An upright cable channel on a 1.86 m mast is fixed only at its foot, and this part ties its head to the mast's rear post. Measured from the post's axis on the top face of the head plate: two M8 bolts stand at x ±13; a motor cable rises at y 11 through a snap-in bush that must catch in the 12 mm hole of the post's cap and grips 19 mm, of which plate and cap make up 16; the channel's outer side face stands at y 112, its top edge 8 mm down, with M5 threads at x ±12, 19 mm down. It takes the shake of travel and a tug of about 100 N on the cables, in a dry hall, and 250 are needed a year.

The bolts and the channel lie on two faces at right angles, so one folded strip joins them. I laser-cut it from S235 and zinc-plate it. The sheet is 3 mm, which completes the bush's 19 mm grip.

The strip is 46 mm wide, leaving 5.5 mm beside the 9 mm bolt holes and 8.25 mm beside the 5.5 mm screw holes. The top leg starts 16 mm from the post's axis, on the side away from the channel; the flange hangs 27 mm below the datum, 8 mm past the screws. The clearance holes absorb small errors in where the channel was welded.

The cable's hole is 13 mm, wider than the cap's 12, so the bush catches only in the cap. The 100 N tug toward or away from the post enters at the screws, 20.5 mm below the middle of the top leg's sheet, so it bends the strip with 2050 N mm. Beside the cable's hole, where 33 mm of the width is left, that makes 41 N/mm², against a yield of 235 for S235, so 3 x 46 mm is ample.

The part in CadQuery (millimetres):

```python
"""Channel stay."""

import cadquery as cq

CLEAR = {3: 3.4, 4: 4.5, 5: 5.5, 6: 6.6, 8: 9, 10: 11}  # ISO 273 medium
POST_TOP = 2001
REAR_POST_X = 675
CAP_BOLT = 13
POST_CABLE_Y = 11
POST_CABLE_D = 12
CHANNEL_Y = (68, 112)
HEAD_T = 8
HEAD_TOP = POST_TOP + HEAD_T
STAY_T, STAY_SCREWS, STAY_SCREW_Z = 3, (REAR_POST_X - 12, REAR_POST_X + 12), POST_TOP - 11
BUSH_ROOM = 1

bend_y = CHANNEL_Y[1] - STAY_T
screw_z = STAY_SCREW_Z - HEAD_TOP

stay = (
    cq.Workplane("YZ", origin=(-23, 0, 0))
    .moveTo(-16, 0)
    .lineTo(bend_y, 0)
    .tangentArcPoint((CHANNEL_Y[1], -STAY_T), relative=False)
    .lineTo(CHANNEL_Y[1], screw_z - 8)
    .lineTo(CHANNEL_Y[1] + STAY_T, screw_z - 8)
    .lineTo(CHANNEL_Y[1] + STAY_T, -STAY_T)
    .tangentArcPoint((bend_y, STAY_T), relative=False)
    .lineTo(-16, STAY_T)
    .close()
    .extrude(46)
)

cap_holes = (
    cq.Workplane("XY")
    .pushPoints([(-CAP_BOLT, 0), (CAP_BOLT, 0)])
    .circle(CLEAR[8] / 2)
    .extrude(STAY_T)
)
cable_hole = (
    cq.Workplane("XY")
    .center(0, POST_CABLE_Y)
    .circle((POST_CABLE_D + BUSH_ROOM) / 2)
    .extrude(STAY_T)
)
screw_holes = (
    cq.Workplane("XZ", origin=(0, CHANNEL_Y[1], screw_z))
    .pushPoints([(x - REAR_POST_X, 0) for x in STAY_SCREWS])
    .circle(CLEAR[5] / 2)
    .extrude(-STAY_T)
)

result = stay.cut(cap_holes).cut(cable_hole).cut(screw_holes)
```
